A rider's side arm on a pallet truck pivots in two upright supports. This is the outer one; the inner stands 57 mm away.

Datum is the pivot axis, which runs across the truck. The arm turns in a plastic bush of 30 mm outside diameter. A steel deck lies 32 mm below the axis, but begins only 36 mm behind it. A hardened 10 mm pin through both supports ends the arm's swing; it sits 24 mm ahead of the axis, level with it. An M8×1 switch reads the arm's collar at the same radius, 40° lower. A plastic cover passes 37 mm ahead of the axis and 33 mm above it.

Loads: 4.8 kN on the bush, 6.7 kN up or down on the stop pin, and 500 N outward. An upward pull puts 276 Nm on the deck joint. 600 a year.

The pivot overhangs the deck, so the plate is drawn out backwards to 98 mm behind the axis. That gives about 61 mm of weld on the deck. At the deck's edge the plate is still 58 mm deep; if it took the whole 276 Nm alone, it would see 49 MPa.

It is 10 mm S355, laser-cut. The stop pin then presses on its hole with 67 MPa. The narrowest bridge is the 4 mm between bush and stop pin. The front corners are rounded to 30 mm and the top ends 31 mm above the axis, to stay inside the cover.

The bush hole is bored and the switch hole tapped M8×1 in the flat plate. The stop pin's hole waits: it is reamed slightly undersize through both supports after welding, so that the pin sits tight and square.

CAD program (CadQuery, mm):

```python
"""Latch lug."""

import math
import cadquery as cq

TIGHT = {8: 7.97, 10: 9.97, 12: 11.97}  # undersize reamers for the stop pins, which are bought as m6
DECK_TOP = 834
ARM_Z = 866
ARM_LUG_T = 10
ARM_BUSH = 30
ARM_STOP_D = 10
ARM_STOP_R = 24


def polar(radius, angle):
    return radius * math.cos(math.radians(angle)), radius * math.sin(math.radians(angle))


ARM_STOP, ARM_SWITCH = polar(ARM_STOP_R, 180), polar(ARM_STOP_R, 220)


def make_arm_lug():
    high = ARM_Z - DECK_TOP
    return (
        cq.Workplane("XZ")
        .polyline([(-36, -high), (98, -high), (98, 10 - high), (30, high - 1), (-36, high - 1)])
        .close()
        .extrude(ARM_LUG_T / 2, both=True)
        .edges(cq.selectors.NearestToPointSelector((30, 0, high - 1)))
        .fillet(20)
        .edges("|Y")
        .edges("<X")
        .fillet(30)
        .faces("<Y")
        .workplane(origin=(0, 0, 0))
        .pushPoints([(0, 0)])
        .hole(ARM_BUSH)
        .pushPoints([ARM_STOP])
        .hole(TIGHT[ARM_STOP_D])
    )


lug = (
    make_arm_lug()
    .faces("<Y")
    .workplane(origin=(0, 0, 0))
    .pushPoints([ARM_SWITCH])
    .hole(8)
)

result = lug
```
